At the front of a motor's rotor, the laminated core and its magnets need a stop to sit against. The shaft has a 26 mm shoulder that ends at z = 0 and a 21.94 mm seat behind it; the core, 48 mm across with a 22 mm bore, begins at z = 4. Eight poles of magnets, 3 mm thick, lie on the core out to 54 mm. Round them stands a stator of 56 mm bore, and a fixed bearing hub ends at z = -1.5. The rotor runs at up to 3,000 rpm and gets hot. The magnets' flux must not leak away through this part. Yearly need: 2,000.

The shaft's shoulder is only 2 mm high and can't reach the magnets, so a turned disc widens it. I make it 53 mm across: inside its chamfer it covers 2.2 of the magnets' 3 mm, yet stays 1.5 mm clear of the stator bore all round.

Steel would join neighbouring poles at their ends and short part of the flux, so it is aluminium 6061. The 22 mm bore leaves 0.06 mm on the diameter for adhesive on the shaft. Its front edge has a 0.5 mm chamfer, so the corner of the shoulder can't hold it off. The 4 mm thickness fills the distance between shoulder and core, with flat faces on both sides to keep the stack square.

The model, in FreeCAD:

```python
"""End ring."""

import FreeCAD as App
import Part
from FreeCAD import Vector

LEAD = 0.5  # lead-in chamfer
EDGE = 0.3  # broken edge
CORE_BORE = 22
END_RING_D, END_RING_T = 53, 4

piece = Part.makeCylinder(END_RING_D / 2, END_RING_T)
piece = piece.cut(Part.makeCylinder(CORE_BORE / 2, END_RING_T))

bottom = [e for e in piece.Edges if abs(e.CenterOfMass.z) < 0.001]
piece = piece.makeChamfer(LEAD, bottom)

top = [e for e in piece.Edges if abs(e.CenterOfMass.z - END_RING_T) < 0.001]
piece = piece.makeChamfer(EDGE, top)

result = piece
Part.show(result)
```
